At the back of a vehicle's wheel gearbox, a 130 mm bore in a flat 160 mm face must be closed oil-tight and opened again for service; eight M6 threads lie round it on a 145 mm circle, the first 22.5 degrees from level. Inside, a 123 mm bevel gear turns in oil with its rear 10 mm in front of that face, and the screw heads at its centre, within a 30 mm circle, come to 2 mm from it. The cover carries no load beyond the slight pressure of the oil, which stands about 145 mm above its centre, has to let the oil out as low as possible through an M12 x 1.5 plug with a 17 mm washer, and is needed 500 times a year.

The shape is round throughout, so it is turned from continuously cast iron bar, which is dense enough to hold oil and needs no pattern. A 129.95 mm spigot centres it in the bore and carries a 126 x 2.5 O-ring. The spigot ends 7 mm in, 3 mm short of the gear. Its inside is hollowed to 118 mm and 1 mm past the joint face, which leaves 3 mm over the turning screw heads.

The flange is 8 mm thick. The middle rises to 12 mm, so that the drain plug has 11 mm of thread. The drain sits 51 mm below the centre: its hole then just stays inside the hollow, and its washer on the raised face. Two M6 threads on the screw circle let two of the cover's own screws push it off its O-ring.

The part in CadQuery (millimetres):

```python
"""Axle cover. Origin: middle of the joint face; z points out of the gearbox, and y down."""

import cadquery as cq

CLEAR = {3: 3.4, 5: 5.5, 6: 6.6, 8: 9, 10: 11}

OIL_PLUG = 12
PAD_D = 160
OPENING_D = 130
PAD_HOLE_R = 72.5
LID_FLANGE, LID_H, LID_SPIGOT, LID_FLOOR = 8, 12, 7, 1
ORING, ORING_GROOVE = (126, 2.5), (-5.2, -1.9)
DRAIN_AT = (0, 51)

PAD_R = PAD_D / 2
SPIGOT_R = (OPENING_D - 0.05) / 2
BORE_R = 118 / 2

cover = (
    cq.Workplane("XZ")
    .moveTo(0, LID_FLOOR)
    .lineTo(BORE_R - 2, LID_FLOOR)
    .tangentArcPoint((BORE_R, LID_FLOOR - 2), relative=False)
    .lineTo(BORE_R, -LID_SPIGOT + 0.5)
    .lineTo(BORE_R + 0.5, -LID_SPIGOT)
    .lineTo(SPIGOT_R - 0.6, -LID_SPIGOT)
    .lineTo(SPIGOT_R, -LID_SPIGOT + 0.6)
    # O-ring groove
    .lineTo(SPIGOT_R, ORING_GROOVE[0])
    .lineTo(ORING[0] / 2, ORING_GROOVE[0])
    .lineTo(ORING[0] / 2, ORING_GROOVE[1])
    .lineTo(SPIGOT_R, ORING_GROOVE[1])
    .lineTo(SPIGOT_R, 0)
    # flange and raised middle
    .lineTo(PAD_R - 0.5, 0)
    .lineTo(PAD_R, 0.5)
    .lineTo(PAD_R, LID_FLANGE - 1)
    .lineTo(PAD_R - 1, LID_FLANGE)
    .lineTo(128 / 2, LID_FLANGE)
    .lineTo(120 / 2, LID_H)
    .lineTo(0, LID_H)
    .close()
    .revolve(360, (0, 0), (0, 1))
)

cover = (
    cover.faces(">Z")
    .workplane(origin=(0, 0, LID_H))
    .polarArray(PAD_HOLE_R, 22.5, 360, 8)
    .hole(CLEAR[6])
    # two of the cover's M6 screws push it off its O-ring
    .pushPoints([(PAD_HOLE_R, 0), (-PAD_HOLE_R, 0)])
    .hole(6)
    .pushPoints([DRAIN_AT])
    .hole(OIL_PLUG)
)

result = cover
```
